Dirt enters a pool cleaner's filter basket from below through a flat-topped chimney, and a one-way flap must let the stream in and keep the dirt there once the pump stops. Seen from above, with the middle of the opening's front edge as zero, the opening is 168 mm wide and reaches 29 mm to the rear. Four 4 mm holes in the 2.5 mm thick top lie 6.5 mm ahead of that edge, 24 and 72 mm to either side. When the cleaner is lifted out, water and dirt press on the closed flap with about 3 kPa. It should swing up by about 45 degrees in a gentle stream. Leaves, sand, chlorine; 20,000 a year.

The flap must be limp where it bends and stiff where it bridges the hole. I compression mould it in one piece of 50 Shore A silicone and settle the two demands by shape.

The sheet is 1.5 mm thick and 178 mm wide, with 5 mm of overlap at the sides and 4 mm at the rear. Near the front edge it stays plain, and there it bends.

Behind that line thirteen ribs, 2 mm wide and 4.5 mm high, stand 14 mm apart and run rearward across the opening. Under 3 kPa a ribbed strip sags about 2 mm over the 29 mm span, at a modulus of 2.5 MPa. A plain sheet is some twenty times softer and would be pushed through the hole.

The ribs are on top, so the underside lies flat on the chimney and seals. Four studs pull through the holes and hold the front edge without screws. The soft studs strip out of the tool.

The part in build123d (millimetres):

```python
"""Inlet flap, drawn where it lies in the cleaner: +y is forward and +z up.
The middle of the opening's front edge, on top of the chimney, is at (0, -82, 60)."""

from functools import cache
from math import hypot, radians, tan
from build123d import *

DRAFT = 0.7  # ribs, bosses and bores
INLET_X = 88
INLET_Y0 = -113
STUD_D = 4  # pull-through studs of the soft pieces
BASKET_WALL = 2.5
CHIMNEY_Z = 60
FLAP_Y = -75.5
FLAP_STUDS = (-72, -24, 24, 72)
FLAP_T, FLAP_RIBS, FLAP_RIB_W, FLAP_RIB_H, FLAP_RIB_Y = 1.5, range(-84, 85, 14), 2, 4.5, -86
DOWN = (0, 0, -1)
RIGHT = (1, 0, 0)


def outline(x0, x1, y0, y1, z, r=0, slope=0):
    """A rectangle with round corners, on a plane that is z high at y = 0 and rises forward by slope."""
    y, length = (y0 + y1) / 2, (y1 - y0) * hypot(1, slope)
    with BuildSketch(Plane(((x0 + x1) / 2, y, z + slope * y), RIGHT, (0, -slope, 1))) as sketch:
        RectangleRounded(abs(x1 - x0), length, r) if r > 0 else Rectangle(abs(x1 - x0), length)
    return sketch.sketch.face().outer_wire()


def skin(wires, ruled=True):
    return Solid.make_loft(list(wires), ruled)


def block(x0, x1, y0, y1, z0, z1, r=0, draft=DRAFT):
    """A pad or rib that has its size at z0 and narrows by draft toward z1."""
    (x0, x1), lean = sorted((x0, x1)), abs(z1 - z0) * tan(radians(draft))
    return skin([outline(x0, x1, y0, y1, z0, r), outline(x0 + lean, x1 - lean, y0 + lean, y1 - lean, z1, r and r - lean)])


def figure(corners, plane=Plane.XY, inset=0):
    """A polygon through (u, v) or (u, v, radius), anticlockwise, moved inward by inset."""
    points, moved = [Vector(*c[:2]) for c in corners], []
    for before, here, after in zip(points[-1:] + points, points, points[1:] + points[:1]):
        a, b = ((q - p).normalized().rotate(Axis.Z, 90) for p, q in ((before, here), (here, after)))
        moved.append(here + (a + b) * (inset / (1 + a.dot(b))))
    with BuildSketch() as sketch:
        Polygon(*moved, align=None)
        for corner, at in zip(corners, moved):
            if len(corner) > 2:
                fillet(sketch.vertices().sort_by_distance(at)[0], corner[2])
    return plane * sketch.sketch.face().outer_wire()


def turned(profile):
    """A solid of revolution about z through (radius, z)."""
    return Solid.revolve(Face(figure(profile, Plane.XZ)), 360, Axis.Z)


def stud(at, way, grip):
    """A soft stud whose barb is pulled through a wall that is grip thick."""
    r = STUD_D / 2
    return Plane(at, z_dir=way) * turned([(0, -1), (r + 0.05, -1), (r + 0.05, grip), (r + 0.6, grip + 0.2), (r - 0.7, grip + 2.5), (0, grip + 2.5)])


@cache
def make_inlet_flap():
    """50 Shore A. The stream lifts it, and it falls shut to keep the dirt in.
    It bends at its plain root; its ribs bridge the opening, and carry the water and dirt in a lifted basket."""
    top = CHIMNEY_Z + FLAP_T
    with BuildPart() as part:
        add(block(-INLET_X - 1, INLET_X + 1, INLET_Y0 - 2, FLAP_Y + 4.5, CHIMNEY_Z, top, 3, 0))
        add([block(x - FLAP_RIB_W / 2, x + FLAP_RIB_W / 2, INLET_Y0 - 1, FLAP_RIB_Y, top, top + FLAP_RIB_H, 0.6) for x in FLAP_RIBS])
        add([stud((x, FLAP_Y, CHIMNEY_Z), DOWN, BASKET_WALL) for x in FLAP_STUDS])
    return part.part


result = make_inlet_flap()
```
